Job: join a crank pin to the skid that a walking floor robot steps on. Each of two skids has two such legs; that makes 800 a year.

Datum: the pin's axis and the crank's outer face, measured outboard.
- The pin has a 16 mm collar up to 5 mm, then carries a sealed double-row bearing, 12 × 28 × 12 mm, from 5 to 17 mm. A screw head 14 mm across closes it from outside.
- The crank is a disc 80 mm across that turns behind the leg and must not touch it.
- The skid's flat top lies 84 mm below the axis. It is a 6 mm steel bar, 52 mm wide, that wears and must come off from below.

On uneven ground one leg can take a skid's whole load, 440 N upward. It acts 7.5 mm inboard of the crank's face, so it also tilts the leg. Mortar splashes everything.

I cut the leg from 15 mm 6061 plate by laser, bore the bearing seat on the mill, and anodise it with the seat plugged: a layer of 0.01 mm would close the bore by about as much, and make the press half as tight again. Anodising alone does not last here, because wet mortar is alkaline and eats it and then the aluminium. So I leave the layer unsealed, for the paint to grip, and put 0.1 mm of epoxy paint over it, with seat and threads plugged again. Once the bearing is in, a bead of sealant fills the bare lead-in round it. The plate stands from 2 to 17 mm outboard, which clears the crank by 2 mm, or 1.9 mm with the paint, and puts the bearing flush with the outer face.

The seat is 12 mm deep and 0.02 mm under the bearing's size. A 24 mm hole goes on through and leaves a 3 mm shoulder for the bearing to seat against, and the pin's collar passes freely.

The shape is a 58 mm round head on a straight shank of the same width. The foot is then long enough for three M4 threads at 18 mm pitch, 11 mm deep, for screws from below.

The load lies 17 mm inboard of the plate's middle, 9.5 mm beyond its inner edge. Tilting about that edge, the screws share 440 × 9.5 / 7.5 = 557 N, or about 190 N each.

The model, in FreeCAD:

```python
"""Skid leg. The pin's axis is Z, which points outboard; Z = 0 is the leg's inner face, 2 mm outboard of the crank's face. The skid lies toward -Y."""

import math
import FreeCAD as App
import Part
from FreeCAD import Vector

UP = Vector(0, 0, 1)
RIGHT = Vector(0, -1, 0)
PITCH = {3: 0.5, 4: 0.7, 5: 0.8, 6: 1, 8: 1.25, 12: 1.75}
LEAD_IN = 0.5
EDGE_THREAD = 11  # depth of the M4 threads in plate edges
LEG_PRESS = 0.02
SKID_LEG_T = 15
SKID_BEARING = (12, 28, 12)
SKID_LEG_W, SKID_LEG_L, SKID_LEG_SCREWS = 58, 84, (-18, 0, 18)


def holes(part, d, depth, points, up=UP):
    """Plain holes, or threads that go through, in the face that looks along up."""
    for p in points:
        part = part.cut(Part.makeCylinder(d / 2, depth, p, -up))
    return part


def drilled(part, d, depth, points, up=UP):
    """Blind holes, with the drill's point."""
    part = holes(part, d, depth, points, up)
    for p in points:
        part = part.cut(Part.makeCone(d / 2, 0, d / 2 / math.tan(math.radians(59)), p - up * depth, -up))
    return part


def tapped(part, m, depth, points, up=UP):
    """Blind threads, drilled three pitches deeper."""
    part = holes(part, m, depth, points, up)
    return drilled(part, m - PITCH[m], depth + 3 * PITCH[m], points, up)


def seats(part, d, depth, points, up=UP):
    """Bores that take a bearing, seal, pin or pilot, with a lead-in chamfer."""
    part = holes(part, d, depth, points, up)
    for p in points:
        part = part.cut(Part.makeCone(d / 2 + LEAD_IN, d / 2, LEAD_IN, p, -up))
    return part


def leg(width, length, t, bearing, screws):
    r = width / 2
    left, right = Vector(-r, 0, 0), Vector(r, 0, 0)
    low_left, low_right = Vector(-r, -length, 0), Vector(r, -length, 0)
    profile = Part.Wire([
        Part.Arc(right, Vector(0, r, 0), left).toShape(),
        Part.LineSegment(left, low_left).toShape(),
        Part.LineSegment(low_left, low_right).toShape(),
        Part.LineSegment(low_right, right).toShape(),
    ])
    part = Part.Face(profile).extrude(Vector(0, 0, t))
    part = seats(part, bearing[1] - LEG_PRESS, bearing[2], [Vector(0, 0, t)])
    part = holes(part, bearing[1] - 4, t, [Vector(0, 0, t)])
    return tapped(part, 4, EDGE_THREAD, [Vector(x, -length, t / 2) for x in screws], RIGHT)


def make_skid_leg():
    """Anodised, then painted with 0.1 mm of epoxy against mortar; seat and threads stay free of paint"""
    return leg(SKID_LEG_W, SKID_LEG_L, SKID_LEG_T, SKID_BEARING, SKID_LEG_SCREWS)


result = make_skid_leg()
Part.show(result)
```
